Recovery crews hook onto this piece to drag a dead 380 kg vehicle. There is one at each corner, bolted flat against the outside of the hull's side wall, and one design must fit all four. Coordinates are (forward of mid-vehicle, above ground) in mm.

The wall is 2 mm steel with 13.5 mm holes for M12 at (468, 280), (468, 355) and (525, 355). The hull ends at 550. A chain case occupies everything up to 440. The tyre beside it reaches forward to 583, so the hook must find its hold near or past that line, within 650.

Hooks are up to 40 mm across. The pull is 3,700 N along the vehicle, and may slant 15 degrees to the side. Expect mud and knocks. We need 800 a year.

A flat plate of 6 mm S355, laser-cut and coated, fits all four corners because either face can lie against a wall.

The 44 mm hole takes a 40 mm hook. Its centre at (582, 352) puts its far rim at 604, past the tyre. A ring 22 mm wide surrounds it, so a straight pull gives 3,700 / (2 × 22 × 6) = 14 MPa. The pull's line passes 3 mm below the two upper bolts, so it hardly turns the plate.

The slanting pull decides the thickness. Its sideways share is 958 N, acting 79 mm from the front bolt. The section there is 112 mm high less the hole, with a modulus of 589 mm³: 128 MPa, and 134 with the direct pull. S355 leaves a factor of 2.6 for jerks.

The shank starts at 448, 8 mm clear of the chain case. The thin wall round the front bolt is the weaker partner and should be pull-tested.

The part in CadQuery (millimetres):

```python
"""Tow eye."""

import math
import cadquery as cq

TOW_BOLTS = [(468, 280), (468, 355), (525, 355)]  # the third takes a slanting pull close to the hull's end
TOW_EYE = (582, 352)
TOW_R = 44
TOW_T = 6


def sin(degrees):
    return math.sin(math.radians(degrees))


def cos(degrees):
    return math.cos(math.radians(degrees))


shank = (
    cq.Workplane("XY")
    .polyline([
        (TOW_EYE[0], TOW_EYE[1] + TOW_R),
        (448, 376),
        (448, 258),
        (488, 258),
        (TOW_EYE[0] + TOW_R * sin(30), TOW_EYE[1] - TOW_R * cos(30)),
    ])
    .close()
    .extrude(TOW_T)
)

eye = (
    cq.Workplane("XY")
    .moveTo(*TOW_EYE)
    .circle(TOW_R)
    .extrude(TOW_T)
    .union(shank)
    .faces(">Z")
    .workplane(origin=(0, 0, 0))
    .pushPoints([TOW_EYE])
    .hole(2 * 22)
    .pushPoints(TOW_BOLTS)
    .hole(13.5)
)

result = eye
```
